The driver electronics of a studio camera crane sit behind an opening in the pedestal's back, 112 mm wide and 150 mm high, in flat 4 mm sheet. A cover is wanted that closes it, comes off for service, and lets in cooling air without a fan; the warm air leaves higher up. From the opening's centre, four M4 threads stand at 45 mm to each side and 82 mm up and down. No gap may be wider than 5 mm, so that fingers and loose hardware stay out. It carries no load beyond a knock. Make twelve a year, for indoor use at up to 35 °C.

With no load to carry, this can be a flat sheet with holes: 2 mm 5052, laser-cut in one pass, tumbled so that its edges are safe to handle, and anodised. A bent rim would add a step and gain nothing on a flat seat.

The sheet measures 130 x 178 mm. It laps the opening by 9 mm at the sides and by 14 mm at top and bottom, where the screws need the room. Corners are rounded to 6 mm.

Air enters through 24 slots, each 40 x 4 mm, in two columns. All of them lie within the opening. Together they give about 3750 mm² of open area, 22% of the opening, while each stays under the 5 mm limit. Whether that cools the board enough at 35 °C is to be tested.

The model, in FreeCAD:

```python
"""Hatch cover. Air enters by its slots and leaves higher up in the pedestal."""

import FreeCAD as App
import Part
from FreeCAD import Vector

HATCH_COVER = (130, 178)
HATCH_T = 2
HATCH_SCREWS = [(x, y) for x in (-45, 45) for y in (-82, 82)]
CLEARANCE = {2.5: 2.9, 3: 3.4, 4: 4.5, 5: 5.5, 6: 6.6, 8: 9, 10: 11}


def slot(x, y, length, width, height):
    """A slot along x with round ends, centred on (x, y), standing on z = 0."""
    r = width / 2
    h = length / 2 - r
    a, b = Vector(x - h, y - r, 0), Vector(x + h, y - r, 0)
    c, d = Vector(x + h, y + r, 0), Vector(x - h, y + r, 0)
    outline = Part.Wire([
        Part.LineSegment(a, b).toShape(),
        Part.Arc(b, Vector(x + h + r, y, 0), c).toShape(),
        Part.LineSegment(c, d).toShape(),
        Part.Arc(d, Vector(x - h - r, y, 0), a).toShape(),
    ])
    return Part.Face(outline).extrude(Vector(0, 0, height))


width, length = HATCH_COVER
cover = Part.makeBox(width, length, HATCH_T, Vector(-width / 2, -length / 2, 0))
corners = [e for e in cover.Edges if abs(e.BoundBox.ZLength - HATCH_T) < 0.01]
cover = cover.makeFillet(6, corners)

slots = [slot(x, -55 + 10 * row, 40, 4, HATCH_T) for x in (-25, 25) for row in range(12)]
holes = [Part.makeCylinder(CLEARANCE[4] / 2, HATCH_T, Vector(x, y, 0)) for x, y in HATCH_SCREWS]
cover = cover.cut(slots + holes)

result = cover
Part.show(result)
```
